We need a seat for the battery of a tracked washing robot; 150 a year. The pack is 105 mm in x, 194 in y and 135 high, weighs 4.8 kg, and has edges rounded to 4 mm. Take the middle of its footprint as datum.

Under it lie two flat bars along y, 25 mm wide and 8 high, centred at x ±32. Each has M5 screws coming up at y ±112, and their nuts go on from above. A 25 mm strap runs in the y-z plane at x = 0: under your part between the bars, up both ends and over the pack.

The robot works on 20° slopes and is sometimes stood on its side, so the pack's whole 47 N can push sideways in any direction. Crews lift the pack straight up and out by hand. The space is dry.

The pack must drop in by hand, stay put in any attitude and leave room for the strap. One piece of 2 mm aluminium 5052, laser-cut and bent, does this without tooling.

Inside it is 106 x 195 mm, 0.5 mm clear all round. The walls are 40 mm high, enough to locate the pack's foot while the strap holds its top. The 2 mm inner bend radius stays clear of the pack's 4 mm edges.

The two long walls run the full 248 mm. At each end the base is notched 42 mm wide, and a 36 mm tab stands at the notch's root. The strap passes through the notch and up the tab's outside. What remains beside each notch is an ear with a 5.5 mm hole at x ±32, y ±112, clear of the pack so that its nut can be reached.

The tabs are the weak place: 47 N at the top edge gives 47 x 40 / (36 x 2² / 6) = 78 MPa, well under the sheet's yield of about 190.

CAD program (FreeCAD, mm):

```python
"""Battery tray."""

import math
import FreeCAD as App
import Part
from FreeCAD import Vector

CLEAR = {3: 3.4, 4: 4.5, 5: 5.5, 6: 6.6, 8: 9}
BATTERY = (105, 194, 135)
MEMBER_PITCH = 64
MEMBER_BOLT_Y = 112
TRAY_T, TRAY_WALL, TRAY_PLAY, TRAY_EAR_Y, TRAY_TAB = 2, 40, 0.5, 124, 36
BEND_R = 2 * TRAY_T  # outer radius; the inner one is the sheet's thickness
SIDES = (1, -1)


def corners(dx, dy):
    return [Vector(i * dx / 2, j * dy / 2, 0) for i in SIDES for j in SIDES]


def flange(reach, width, angle):
    """A wall and its bend, with the outer face at reach from the centre, turned about Z."""
    y = -width / 2
    bend_x = reach - BEND_R

    def arc_point(radius, degrees):
        a = math.radians(degrees)
        return Vector(bend_x + radius * math.cos(a), y, BEND_R + radius * math.sin(a))

    outer = [arc_point(BEND_R, a) for a in (-90, -45, 0)]
    inner = [arc_point(TRAY_T, a) for a in (0, -45, -90)]
    top_outer = Vector(reach, y, TRAY_WALL)
    top_inner = Vector(reach - TRAY_T, y, TRAY_WALL)
    profile = Part.Wire([
        Part.Arc(*outer).toShape(),
        Part.LineSegment(outer[2], top_outer).toShape(),
        Part.LineSegment(top_outer, top_inner).toShape(),
        Part.LineSegment(top_inner, inner[0]).toShape(),
        Part.Arc(*inner).toShape(),
        Part.LineSegment(inner[2], outer[0]).toShape(),
    ])
    wall = Part.Face(profile).extrude(Vector(0, width, 0))
    return wall.rotated(Vector(0, 0, 0), Vector(0, 0, 1), angle)


def make_battery_tray():
    x, y = [size / 2 + TRAY_PLAY + TRAY_T for size in BATTERY[:2]]
    flat_x, flat_y = x - BEND_R, y - BEND_R
    notch_x = TRAY_TAB / 2 + 3
    half = [(flat_x, -TRAY_EAR_Y), (flat_x, TRAY_EAR_Y), (notch_x, TRAY_EAR_Y), (notch_x, flat_y), (-notch_x, flat_y), (-notch_x, TRAY_EAR_Y)]
    outline = [Vector(a, b, 0) for a, b in [*half, *[(-a, -b) for a, b in half]]]
    base = Part.Face(Part.makePolygon([*outline, outline[0]])).extrude(Vector(0, 0, TRAY_T))
    walls = [flange(x, 2 * TRAY_EAR_Y, angle) for angle in (0, 180)]
    walls += [flange(y, TRAY_TAB, angle) for angle in (90, 270)]
    tray = base.fuse(walls).removeSplitter()
    holes = [Part.makeCylinder(CLEAR[5] / 2, TRAY_T + 2, p - Vector(0, 0, 1)) for p in corners(MEMBER_PITCH, 2 * MEMBER_BOLT_Y)]
    return tray.cut(holes)


result = make_battery_tray()
Part.show(result)
```
